- Carries liquid CO2 at 120 bar up to a jet while sliding 3 mm down under a pressed glass. Heights are from its foot, at rest.
- Foot: screws into an M8 x 1 socket, 11.2 mm deep, with a face O-ring at the bottom.
- Bearings: Ø10 mm from 12.7 to 18.7; Ø14 mm from 34.2 to 40.2. Between them a Ø14.2 mm bore, to be sealed by an 11.5 x 1.5 O-ring.
- Spring: Ø13 mm outside, Ø11 inside, pushes up at 29.9.
- Bush: rests at 43.2, must not turn; its hexagonal hole is 11.2 mm across flats. An M10 x 1 cap nut clamps it from 50.8.
- Jet: M5, 5.5 mm shank, seat at 56.7, 5 x 1 face O-ring.
- Load: 200 N down, or 100 N at 59.5 mm off axis.
- 2,000 a year.

Everything here is concentric, so the stem is turned from stainless 303, which cuts freely, and drilled 3 mm from both ends.

It runs on Ø9.92 and Ø13.92 mm, 0.08 mm under the bearings. The step between them takes the spring. The wiper's groove lies just above it and stays below the upper bearing through the whole stroke.

A milled hexagon, 11 mm across flats, keys the bush. It is larger than the M10 thread, so the bush passes over, and a spanner can hold it while jet and foot are tightened.

The jet's O-ring has a pocket 0.75 mm deep, so the 1 mm cord is squeezed by a quarter and the jet seats metal to metal.

Above the bearings, the weakest place in bending is the relief under the M10 thread, Ø8.4 mm outside and Ø5 inside. Even if it took the whole 6 Nm of an off-centre push, it would see 117 MPa.

The part in FreeCAD (millimetres):

```python
"""Stem. A spanner holds its hexagon while foot and jet are tightened. Wiper and jet's O-ring have their grooves here; the foot is flat, its O-ring lies in a pocket of the socket."""

from math import cos, radians
import FreeCAD as App
import Part
from FreeCAD import Vector

T = 1.52
SEAT_Z = 46
STROKE = 3
M5 = 5
M5_PITCH = 0.8
BREAK = 0.3
LEAD_IN = 0.7
GASKET_T = 2
GASKET_SQUEEZE = 0.4
FLANGE_H = 9
NECK_H = 15
SPIGOT_H = 5
UPPER_D = 14
LOWER_D = 10
BEARING_L = 6
RUNNING_FIT = 0.08
GUIDE_BORE = 14.2
GUIDE_FLOOR = 1.5
RING_GLAND = 1.3
GROOVE_W = 2
WIPER_AT = 1.5
WIPER_GROOVE_D = GUIDE_BORE - 2 * RING_GLAND
POST_HEAD_H = GASKET_T - GASKET_SQUEEZE
STEM_BORE, FOOT_THREAD, END_D, END_L, TIP_THREAD, TIP_THREAD_L, STEM_AF, HEX_H = 3, 8, 6.7, 3.2, 10, 6, 11, 5.5
RELIEF, SHANK_GAP = 0.8, 0.4  # a groove behind each thread; the foot seats before the shank does
TIP_POCKET_H = 0.75
TIP_POCKET_D = 7
TIP_TAP_L = 7.8
TIP_DRILL_L = 9.2
SPRING_L = 11.2
SOCKET_L = 11.2
GUIDE_Z = SEAT_Z - T - POST_HEAD_H
BLOCK_Z = GUIDE_Z - FLANGE_H - SPIGOT_H
SPRING_Z = BLOCK_Z + GUIDE_FLOOR + BEARING_L
STEM_Z = BLOCK_Z - SOCKET_L
BUSH_Z = GUIDE_Z + NECK_H + STROKE
INSERT_Z = BUSH_Z + HEX_H + GROOVE_W + TIP_THREAD_L
STEM_SHANK = SOCKET_L + SHANK_GAP
STEM_COLLAR = SPRING_Z + SPRING_L - STEM_Z
STEM_WIPER = STEM_COLLAR + WIPER_AT
STEM_SHOULDER = BUSH_Z - STEM_Z
STEM_NECK = STEM_SHOULDER + HEX_H
STEM_L = INSERT_Z - STEM_Z
STEM_GROOVES = [(FOOT_THREAD - 2 * RELIEF, STEM_SHANK - GROOVE_W), (WIPER_GROOVE_D, STEM_WIPER), (TIP_THREAD - 2 * RELIEF, STEM_NECK)]


def stem_outline():
    """The stem's outside as (diameter, height) corners, without grooves and flats: from the foot to the shoulder, and on to the tip."""
    shank, collar, corners = LOWER_D - RUNNING_FIT, UPPER_D - RUNNING_FIT, STEM_AF / cos(radians(30)) - BREAK
    return ([(END_D, 0), (END_D, END_L), (FOOT_THREAD, END_L + LEAD_IN), (FOOT_THREAD, STEM_SHANK), (shank - 2 * BREAK, STEM_SHANK), (shank, STEM_SHANK + BREAK),
             (shank, STEM_COLLAR), (collar - 2 * BREAK, STEM_COLLAR), (collar, STEM_COLLAR + BREAK)],
            [(collar, STEM_SHOULDER - BREAK), (collar - 2 * BREAK, STEM_SHOULDER), (corners, STEM_SHOULDER), (corners, STEM_NECK),
             (TIP_THREAD, STEM_NECK), (TIP_THREAD, STEM_L - LEAD_IN), (TIP_THREAD - 2 * LEAD_IN, STEM_L)])


foot, tip = stem_outline()
profile = Part.makePolygon([Vector(0, 0, 0), *[Vector(d / 2, 0, z) for d, z in foot + tip], Vector(0, 0, STEM_L), Vector(0, 0, 0)])
stem = Part.Face(profile).revolve(Vector(0, 0, 0), Vector(0, 0, 1), 360)
for d, z in STEM_GROOVES:
    ring = Part.makeCylinder(UPPER_D, GROOVE_W, Vector(0, 0, z)).cut(Part.makeCylinder(d / 2, GROOVE_W, Vector(0, 0, z)))
    stem = stem.cut(ring)

corner_r = STEM_AF / cos(radians(30)) / 2
hexagon = Part.makePolygon([Vector(corner_r * cos(radians(a)), corner_r * cos(radians(a - 90)), STEM_SHOULDER) for a in range(0, 361, 60)])
flats = Part.makeCylinder(UPPER_D, HEX_H, Vector(0, 0, STEM_SHOULDER)).cut(Part.Face(hexagon).extrude(Vector(0, 0, HEX_H)))
stem = stem.cut(flats)

for d, depth in ((TIP_POCKET_D, TIP_POCKET_H), (M5, TIP_TAP_L), (M5 - M5_PITCH, TIP_DRILL_L)):
    stem = stem.cut(Part.makeCylinder(d / 2, depth, Vector(0, 0, STEM_L - depth)))
stem = stem.cut(Part.makeCylinder(STEM_BORE / 2, STEM_L))

result = stem.removeSplitter()
Part.show(result)
```
